Body of a valve for silicone at up to 6 bar. It leads glue down round a moving 4 mm stem. Datum: valve axis and the underside of its clamp, heights in mm.

- Clamp: 11 thick, 23 bore; an M22 x 1 ring draws the body down on it. The clamp's front M4 screw, at 5.5, must set the inlet's direction.
- Outlet cap, also M22 x 1, traps a 20.8 seat disc against the body's lower end at -28.
- Stem seals: three rings, 9.95 across and 6 long, from 58 up; an M12 x 1 gland nut above presses them.
- Glue fitting: R1/8, from the front at 47.
- Air cylinder: four 8 mm posts on a 28 square, standing at 87, held by M3 screws; up to 190 N.

It is taken apart often for cleaning. 300 a year.

Glue chamber, seal bore and threads must share one axis with the stem, so the body is turned from 52 mm bar in 6061. The flange, a flat and the inlet are then milled.

The chamber is 9 mm across and leaves a 2.5 mm gap round the stem. It ends 7 mm above the inlet, so little glue stands still there. Above it a 4.3 mm neck guides the stem's way into the 10 mm seal bore, with the M12 x 1 thread on top.

The inlet sets the outside diameter. At 26 mm the wall is 8.5 mm thick, enough for 8.4 mm of G1/8 thread. The same diameter forms the shoulder on the clamp. Below it a 22.96 mm spigot centres the body, and a flat 10.9 mm from the axis meets the clamp's screw and aims the inlet.

The flange is 38 mm square and 9 mm thick, tapped M3 for the posts.

CAD program (FreeCAD, mm):

```python
"""Valve body."""

import FreeCAD as App
import Part
from FreeCAD import Vector

VALVE_D = 26
CLAMP_T = 11
CLAMP_BORE, SHANK_FLAT, SHANK_FLAT_Z = 23, 10.9, (1, 9)
SQUARE = 38
POST_PITCH = 28
FLANGE_Z = (78, 87)
INLET_PORT, INLET_PORT_Z, INLET_DEPTH = (9.73, 0.907), 47, 8.4  # G1/8, which takes the whole thread of an R1/8 fitting, with sealant
BODY_OUT = [(20.6, -28), (22, -27.3), (22, -1), (20.6, -1), (20.6, 1.5), (CLAMP_BORE - 1, 1.5), (CLAMP_BORE - 0.04, 2), (CLAMP_BORE - 0.04, CLAMP_T), (VALVE_D, CLAMP_T),
            (VALVE_D, FLANGE_Z[0]), (50, FLANGE_Z[0]), (50, FLANGE_Z[1])]
BODY_IN = [(9, -28), (9, 54), (4.3, 54.9), (4.3, 58), (10, 58), (10, 77), (11, 77), (11, 79), (12, 79), (12, FLANGE_Z[1])]
PY = Vector(0, 1, 0)
PZ = Vector(0, 0, 1)


def span(width, middle=0):
    return middle - width / 2, middle + width / 2


def four(pitches, z):
    return [Vector(u, v, z) for u in span(pitches[0]) for v in span(pitches[1])]


def turned(outside, inside):
    """Revolves outlines of (diameter, height) about Z."""
    points = [Vector(d / 2, 0, z) for d, z in outside + inside[::-1]]
    face = Part.Face(Part.makePolygon(points + points[:1]))
    return face.revolve(Vector(0, 0, 0), PZ, 360)


def block(x, y, z):
    return Part.makeBox(x[1] - x[0], y[1] - y[0], z[1] - z[0], Vector(x[0], y[0], z[0]))


def drill(body, spots, way, d, depth):
    """Cuts holes of the given depth from spots, with the tool starting 1 mm outside."""
    for spot in spots:
        body = body.cut(Part.makeCylinder(d / 2, depth + 1, spot - way, way))
    return body


def make_valve_body():
    """Glue chamber below, seal stack above, and a square flange for the posts."""
    port = [Vector(0, -VALVE_D / 2, INLET_PORT_Z)]
    body = turned(BODY_OUT, BODY_IN)
    body = body.common(block(span(SQUARE), span(SQUARE), (BODY_OUT[0][1], FLANGE_Z[1])))
    body = drill(body, four((POST_PITCH, POST_PITCH), FLANGE_Z[0]), PZ, 3, FLANGE_Z[1] - FLANGE_Z[0])
    body = drill(body, port, PY, INLET_PORT[0], INLET_DEPTH)
    body = drill(body, port, PY, 8.8, INLET_DEPTH + 3)
    body = body.cut(block(span(CLAMP_BORE), (-CLAMP_BORE / 2, -SHANK_FLAT), SHANK_FLAT_Z))
    return body.removeSplitter()


result = make_valve_body()
Part.show(result)
```
